The upper rotor of a coaxial flying toy needs its shaft. All heights are from the shaft's lower end.

- 0 to 1.6: a plastic bearing, bore 1.12.
- 1.7 to 4.3: the hub of a nylon gear, 3.6 across with a bore of 1.36, pressed on from below. Its lowest 0.5 is a floor with a smaller hole, which must meet a stop.
- 4.4 to 5.3: the other rotor's gear, bore 1.52, turning the opposite way.
- 5.3 to 53.5: that rotor's tube, bore 1.6. Steel must not rub on steel.
- 60.5 to 63.0: a brass bush, bore 1.45.
- 77.1 to 88.1: the rotor's plastic hub, which must come off for service. A 1.2 screw crosses it at 85.7, its axis 0.8 from the shaft's axis.

The blades sit at 81.3. A caught rotor puts 12.8 mN·m on the shaft, and falls hit the head sideways. It must keep straight. Quantity: 500,000 a year.

Bending in a fall decides the diameter. The tube and bush allow 1.4, which leaves 0.1 all round inside the tube. A 1.0 wire would have only (1/1.4)³ = 36% of the bending strength. I use straightened 301 spring wire, since a soft bar would stay bent, and cut it to 88.1.

The lower end is turned to a 1.0 journal, 2.2 long. Its shoulder is the stop for the gear's floor, so the gear's height needs no gauge.

A smooth seat for the gear isn't enough for 12.8 mN·m. Being 0.04 tight, it presses with about 16 MPa in moist nylon, which holds 0.2 × 16 × π × 1.4 × 1.8 × 0.7 = 18 mN·m when new, but only some 9 once creep has halved the pressure. So I roll a diamond knurl into the seat from 2.4 to 4.0, with 14 diamonds round the shaft and 1.48 over its crests. They bite 0.04 deep, or half that on average. At 40 MPa, where moist nylon yields, they add 14 × 0.02 × 1.6 × 40 × 0.7 = 12.5 mN·m to those 9, which makes over 21. The model shows the knurl as a plain band, 1.48 across.

At the top, a flat 5 long lies 0.5 from the axis. It clocks the hub and carries the torque, so the screw doesn't have to. In the flat I grind a notch 1.3 long, down to 0.2 from the axis. The screw's edge lies at 0.8 - 0.6 = 0.2, so it passes through the notch like a cotter and stops the hub from lifting off. Both ends are bevelled for entry into their bores.

The model, in CadQuery:

```python
"""Inner shaft. The flat and the notch face +X. The diamond knurl under the gear is drawn as a plain band over its crests."""

import cadquery as cq

UPPER, LOWER = -1, 1  # hand of each rotor: the upper one turns clockwise from above, the lower one anticlockwise
PLAY = 0.1  # end float and room at a face
LEAD_IN, CHAMFER = 0.15, 0.3  # width and length of the bevels at both ends
BALL_R = 25
TUBE_GEAR_Z = -0.5
TUBE_GEAR_HUB = 3.8
SHAFT_GEAR_Z, SHAFT_GEAR_HUB = TUBE_GEAR_Z - TUBE_GEAR_HUB - PLAY, 2.6
GEAR_FLOOR = 0.5  # the shaft's gear is pressed on until the shaft's shoulder meets this floor
HEAD_Z = {LOWER: 67.3, UPPER: 96.8}
LOCK_Z = 5.2
HUB_SEAT = {LOWER: 2.5, UPPER: 7.6}  # where the tube and the shaft end in their hubs
SHAFT_D = 1.4  # it runs in the brass bush and the tube's gear, clear of the tube
JOURNAL_D = 1
JOURNAL_L = 2.2
KNURL_D, KNURL_FROM, KNURL_TO = 1.48, 2.4, 4.0  # over the crests of the gear's knurl, and the heights of its ends
FLAT_L = 5
FLAT_X = 0.5
NOTCH_L = 1.3
NOTCH_X = 0.2
SHAFT_END = SHAFT_GEAR_Z - SHAFT_GEAR_HUB + GEAR_FLOOR - JOURNAL_L
SHAFT_Z = BALL_R + SHAFT_END
SHAFT_L = HEAD_Z[UPPER] + HUB_SEAT[UPPER] - SHAFT_Z
NOTCH_Z = HEAD_Z[UPPER] + LOCK_Z - SHAFT_Z

r, journal = SHAFT_D / 2, JOURNAL_D / 2
shaft = (
    cq.Workplane("XZ")
    .polyline([(0, 0), (journal - LEAD_IN, 0), (journal, CHAMFER), (journal, JOURNAL_L), (r, JOURNAL_L),
               (r, KNURL_FROM), (KNURL_D / 2, KNURL_FROM), (KNURL_D / 2, KNURL_TO), (r, KNURL_TO),
               (r, SHAFT_L - CHAMFER), (r - LEAD_IN, SHAFT_L), (0, SHAFT_L)])
    .close()
    .revolve(360, (0, 0), (0, 1))
)
for x, z, length in ((FLAT_X, SHAFT_L - FLAT_L / 2, FLAT_L), (NOTCH_X, NOTCH_Z, NOTCH_L)):
    shaft = shaft.cut(cq.Workplane("XY").box(SHAFT_D, 2 * SHAFT_D, length).translate((x + r, 0, z)))

result = shaft
```
